The stator of an eight-pole servo motor is a stack 80 mm long, built from 800,000 of these sheets a year, that carries the field and is also the motor's outer wall. From the shaft axis (x across, y up): the rotor is 84.8 mm across and needs 0.6 mm of air; 36 coils in two layers, each of eleven turns of two 1.06 mm wires, lie round it; M6 screws pass at (±65, ±40), a 6.9 mm sleeve at (-37, 63), and 4 mm dowels at (±71.5, 0), whose spacing in the aluminium end castings grows with heat. Those castings have a cross-shaped end 155 mm wide with arms 101 mm wide, rounded to 4 mm at their outer corners and 7 mm where they meet, and a 0.4 mm resin skin must finish level with them; each pole sends about 1.6 mWb.

Two coil layers and 36 coils make 36 slots. Each has about 98 mm² for 39 mm² of copper, which leaves room for insulation. The teeth are parallel, 4.3 mm wide, and the 2.2 mm slot mouths let the wires in.

The sheet is stamped from M400-50A, 0.5 mm thick, in a progressive die. The coil comes with bonding varnish on.

The bore is 86 mm. The outline follows the castings 0.4 mm inside their edge, which leaves room for the resin.

One dowel hole is round, 4.05 mm. The other is a radial slot 4.65 mm long, so the castings can grow without straining the stack. Bore and dowel holes are punched in one stroke, which keeps the stator true to its ends.

Half a pole's flux passes the back iron. At the slotted dowel hole 9 mm of steel is left: 0.8 mWb / (80 x 9 mm²) = 1.1 T, well short of saturation.

The model, in FreeCAD:

```python
"""Stator lamination."""

import math
import FreeCAD as App
import Part
from FreeCAD import Vector

HALF = 77.5  # half the width, and the height of the axis
RIB, RIB_EDGE, RIB_ROOT = 50.5, 4, 7  # half the width of an arm of the cross, and its radii
TIE = (65, 40)
DOWEL_X = 71.5
DOWEL_HOLE = 4.05
DOWEL_TRAVEL = 0.6  # at each end of the stack one dowel stands in a hole and the other in a radial slot, which takes up scatter and the castings' growth when hot
LEAD_WAY, LEAD_WAY_D = (-37, 63), 7  # channel for the brake leads
SHEET = 0.5  # stator and rotor are of electrical steel, bought with its insulating bonding varnish on
SKIN = 0.4  # resin over the edges of the sheets, which seals the stack and takes the paint
SLOTS = 36
STATOR_BORE, SLOT_MOUTH, SLOT_FROM, SLOT_TO, TOOTH, SLOT_CORNER = 86, 2.2, 44.4, 63.5, 4.3, 1
SLOT_PITCH = 360 / SLOTS


def quartered(corners):
    """The corners (x, y, radius), and their copies at each quarter turn."""
    return [(c * x - s * y, s * x + c * y, r) for c, s in ((1, 0), (0, 1), (-1, 0), (0, -1)) for x, y, r in corners]


def mirrored(points):
    """The points, and their images in both axes."""
    return [(sx * x, sy * y) for x, y in points for sx, sy in ((1, 1), (-1, 1), (-1, -1), (1, -1))]


TIES = mirrored([TIE])
DOWELS = [(DOWEL_X, 0), (-DOWEL_X, 0)]
DOWEL_SLOT = [(end * DOWEL_TRAVEL / 2 - DOWEL_X, 0) for end in (-1, 1)]  # the centres of its ends


def plate(edges):
    """A plate as thick as the sheet, within a closed run of edges."""
    return Part.Face(Part.Wire(edges)).extrude(Vector(0, 0, SHEET))


def rounded(corners):
    """The edges of a polygon with corners (x, y, radius); radius 0 leaves a corner sharp."""
    points = [Vector(x, y, 0) for x, y, r in corners]
    bends = []
    for i, (x, y, r) in enumerate(corners):
        p = points[i]
        if not r:
            bends.append((p, None, p))
            continue
        back = (points[i - 1] - p).normalize()
        ahead = (points[(i + 1) % len(points)] - p).normalize()
        half_angle = back.getAngle(ahead) / 2
        reach = r / math.tan(half_angle)
        middle = p + (back + ahead).normalize() * (r / math.sin(half_angle) - r)
        bends.append((p + back * reach, middle, p + ahead * reach))
    edges = []
    for i, (start, middle, end) in enumerate(bends):
        edges.append(Part.LineSegment(bends[i - 1][2], start).toShape())
        if middle is not None:
            edges.append(Part.Arc(start, middle, end).toShape())
    return edges


def cross(half, rib, edge, root):
    """The cross-shaped section of the body."""
    return rounded(quartered([(half, -rib, edge), (half, rib, edge), (rib, rib, root)]))


def slot_half(radius):
    """Half the width of a slot between parallel teeth."""
    lean = math.radians(SLOT_PITCH / 2)
    return radius * math.tan(lean) - TOOTH / 2 / math.cos(lean)


def hole(place, diameter):
    return Part.makeCylinder(diameter / 2, SHEET, Vector(place[0], place[1], 0))


# The slot on +x, with its mouth running into the bore
side = [
    (SLOT_FROM - 2, SLOT_MOUTH / 2, 0),
    (SLOT_FROM, SLOT_MOUTH / 2, 0),
    (SLOT_FROM, slot_half(SLOT_FROM), 0),
    (SLOT_TO, slot_half(SLOT_TO), SLOT_CORNER),
]
slot = plate(rounded([(x, -y, r) for x, y, r in side] + side[::-1]))
slots = [slot.rotated(Vector(0, 0, 0), Vector(0, 0, 1), i * SLOT_PITCH) for i in range(SLOTS)]

holes = [hole(place, 6.6) for place in TIES]
holes += [hole(DOWELS[0], DOWEL_HOLE), hole(LEAD_WAY, LEAD_WAY_D)]

r = DOWEL_HOLE / 2
x1, x2 = DOWEL_SLOT[0][0], DOWEL_SLOT[1][0]
dowel_slot = plate([
    Part.LineSegment(Vector(x1, -r, 0), Vector(x2, -r, 0)).toShape(),
    Part.Arc(Vector(x2, -r, 0), Vector(x2 + r, 0, 0), Vector(x2, r, 0)).toShape(),
    Part.LineSegment(Vector(x2, r, 0), Vector(x1, r, 0)).toShape(),
    Part.Arc(Vector(x1, r, 0), Vector(x1 - r, 0, 0), Vector(x1, -r, 0)).toShape(),
])

sheet = plate(cross(HALF - SKIN, RIB - SKIN, RIB_EDGE - SKIN, RIB_ROOT + SKIN))
sheet = sheet.cut(hole((0, 0), STATOR_BORE))
sheet = sheet.cut(slots + holes + [dowel_slot])

result = sheet
Part.show(result)
```
